Heights are from the ground, which is level with the underside of the crossbar.

- Carries a garden gate's hinges or its catch, and holds the gate in the soil. One design serves both sides.
- Crossbar: 0 to 30 mm, with a 32.5 mm round hole that the post passes through. It can go on from either end.
- Welded on: hinge plates at 470 to 510 and 1,052 to 1,092 mm, or a catch at 1,015 to 1,078 mm.
- Fence clamps and a push-on cap fit a 32 mm round.
- The leaf's top edge is at 1,380 mm; the post should stand a little above it.
- Driven into garden soil by hammer blows on the crossbar, to 350 mm at most.
- Bending at the ground: 103 Nm front to back, or 95 Nm sideways.
- Rain and wet soil, ten years.
- Quantity: 20,000 a year.

Clamps and cap settle the outside at 32 mm. With a 1.5 mm wall the section modulus is 1,047 mm³, so 103 Nm gives 98 MPa, and S235 tube is enough. The length is 1,700 mm: 1,390 above the ground and 310 below, which keeps 40 mm in hand on depth.

The foot has to part the soil. A separate spike would need making and welding, so one press stroke shuts the tube itself to a chisel edge, 3 mm thick, with a taper 38 mm long. Flattening spreads the edge to 49 mm. That no longer passes the 32.5 mm hole, so the crossbar must go on from the top.

A pressed end holds water. A 6 mm hole, 36 mm above the tip, drains the tube and serves to hang it for coating. A little water stays below the hole, which I accept.

The model, in CadQuery:

```python
"""Post. Tube with its foot pressed shut to a chisel point, and a hole above it to drain and to hang it by.

z = 0 is the tip of the foot; the ground is at z = 310.
"""

from math import pi
import cadquery as cq

POST_D = 32
POST_L = 1700
POST_WALL = 1.5
POINT_FLAT, POINT_TAPER = 3, 1.2 * POST_D  # the foot is pressed shut at its end, not creased all along
POINT_SEAM = 0.1  # between the walls that are pressed together
DRAIN_D, DRAIN_Z, DRAIN_ANGLE = 6, 36, 55

flat_w = pi * (POST_D - POST_WALL) / 2 + POST_WALL
round_from = POINT_FLAT + POINT_TAPER


def pressed_bar(wall, thickness):
    taper = (
        cq.Workplane("XY", origin=(0, 0, POINT_FLAT))
        .rect(thickness, flat_w - 2 * wall)
        .workplane(offset=POINT_TAPER)
        .circle(POST_D / 2 - wall)
        .loft(ruled=True)
    )
    bar = (
        cq.Workplane("XY", origin=(0, 0, round_from))
        .circle(POST_D / 2 - wall)
        .extrude(POST_L - round_from)
    )
    return taper.union(bar)


outside = pressed_bar(0, 2 * POST_WALL)
bore = pressed_bar(POST_WALL, POINT_SEAM)
drain = (
    cq.Workplane("YZ", origin=(0, 0, DRAIN_Z))
    .circle(DRAIN_D / 2)
    .extrude(-POST_D)
    .rotate((0, 0, 0), (0, 0, 1), DRAIN_ANGLE)
)

result = (
    cq.Workplane("XY")
    .box(2 * POST_WALL, flat_w, POINT_FLAT, centered=(True, True, False))
    .union(outside)
    .cut(bore)
    .cut(drain)
)
```
